- Keeps a bobbin in its basket on a sewing hook; lifted by a fingernail to change the bobbin.
- Datum: pivot pin's axis; distances outward along the closed latch, heights from the pin.
- Pin: 0.8 mm. It sits in a post 5.85 mm across, whose axis lies 0.2 mm behind the pin; slot 3.3 mm wide.
- Under the pivot: a 3 mm sprung plunger on the post's axis, top at −1.4 when closed, pushing with 15 N, rate 5.7 N/mm. It can sink 0.4 mm further.
- Bobbin: top at −0.8, reaching out to 10.8; its hub begins at 2.8.
- Basket's rim: a notch 3.5 mm wide with its floor at −1.5; outer edge at 14.
- Must rest both shut and upright. Upright, the bobbin's 6 mm hole passes over it.
- Opening force 1 to 4 N; a 10 N push when open does no harm.
- Needle thread slides over the top.
- 20,000 a year.

All the latch's work is in its side outline, so it is metal injection moulded lying on its side, in 42CrMo4, then hardened, ground to 3 mm width and chromium plated.

The heel makes the two rests. Shut, the plunger bears on a short foot 1.4 mm below the pin and wholly behind it, which holds the tip down. Upright, it bears on a flat 1.2 mm from the pin. The rounded corner between them reaches 1.76 mm, so the plunger sinks 0.36 mm as it passes and then snaps the latch over. Opening takes 15 N × 1.0 / 13.7 = 1.1 N at the tip, before friction.

A pad near the post comes down to −0.55 and keeps the bobbin's hub with 0.25 mm of play. Further out the underside is level with the pin, which leaves 0.8 mm for a nail.

The top slopes smoothly to the tip, for the thread. But the thread also crosses the latch sideways, and grinding the sides leaves both long edges of the top sharp, which would fray it. So they get a 0.2 mm round from post to tip, polished after grinding and before plating. It starts 2 mm from the pin, just inside the post's slot: further in, the same edges stop the opened latch against the post, and stay square. A 10 N push gives 113 MPa where the arm thins to 1.2 mm.

The model, in CadQuery:

```python
"""Latch. The heel has a short foot below and a flat behind; the corner between them snaps over the plunger.

The model's origin is the pin's axis. Names in _Z are heights from the back of the hook's cup, where the pin is at 15.5.
"""

import math

import cadquery as cq

RIM_Z = 15
BOBBIN_H, BOBBIN_SUNK, BOBBIN_PLAY = 10.9, 0.3, 0.25  # it lies below the rim, with end play under the latch
BED_Z = RIM_Z - BOBBIN_SUNK - BOBBIN_H
POST_Z = 16.7
LATCH_W = 3
LATCH_T = 1.2
NOSE_FROM, NOSE_UNDER, NOSE_TO, NOTCH_Z = 9, 10.8, 13.7, 14  # the underside is level as far as the bobbin's rim
KEEP_Z = BED_Z + BOBBIN_H + BOBBIN_PLAY
KEEP_FROM, KEEP_TO, KEEP_RAMP = 1.3, 4.2, 1.5  # keeps the bobbin by its hub; a nail fits under the rest
PIN_D = 0.8
EYE_R, EYE_D = 1.5 * PIN_D, 0.9  # the pin keeps 1.5 d from the edges of post and latch
PIN_Z = POST_Z - EYE_R
HEEL_H, HEEL_L, HEEL_ROUND = 1.4, 0.3, 0.2  # the plunger presses only behind the pin
EDGE_ROUND, EDGE_FROM = 0.2, 2  # for the thread; further in, the top's edges stop the opened latch against the post
stock = 0

under, keep, foot = EYE_R - LATCH_T, KEEP_Z - PIN_Z, NOTCH_Z - PIN_Z

# the nose's back is an arc that leaves the level top smoothly
run, drop = NOSE_TO - NOSE_FROM, EYE_R - foot
nose_r = (run**2 + drop**2) / (2 * drop)
half = math.atan2(drop, run)
nose_mid = (NOSE_FROM + nose_r * math.sin(half), EYE_R - nose_r * (1 - math.cos(half)))

latch = (
    cq.Workplane("XZ")
    .polyline([
        (NOSE_FROM, EYE_R), (-EYE_R, EYE_R), (-EYE_R, -HEEL_H), (HEEL_L - EYE_R, -HEEL_H), (EYE_R / 2, -EYE_R),
        (KEEP_FROM, keep), (KEEP_TO, keep), (KEEP_TO + KEEP_RAMP, under), (NOSE_UNDER, under),
    ])
    .tangentArcPoint((NOSE_TO - LATCH_T, foot), relative=False)
    .lineTo(NOSE_TO, foot)
    .threePointArc(nose_mid, (NOSE_FROM, EYE_R))
    .close()
    .moveTo(0, 0)
    .circle(EYE_D / 2)
    .extrude(LATCH_W / 2 + stock, both=True)
    .edges("|Y")
    .edges("<X")
    .fillet(HEEL_ROUND)
)

# the top's long edges are rounded from the post to the tip, polished after grinding
front = cq.Workplane("XY").box(NOSE_TO, 2 * LATCH_W, 2 * NOSE_TO, centered=(False, True, True)).translate((EDGE_FROM, 0, 0))
arm = latch.intersect(front).faces(">Z").edges("|X").fillet(EDGE_ROUND)  # the round runs on down the nose
latch = latch.cut(front).union(arm)

result = latch
```
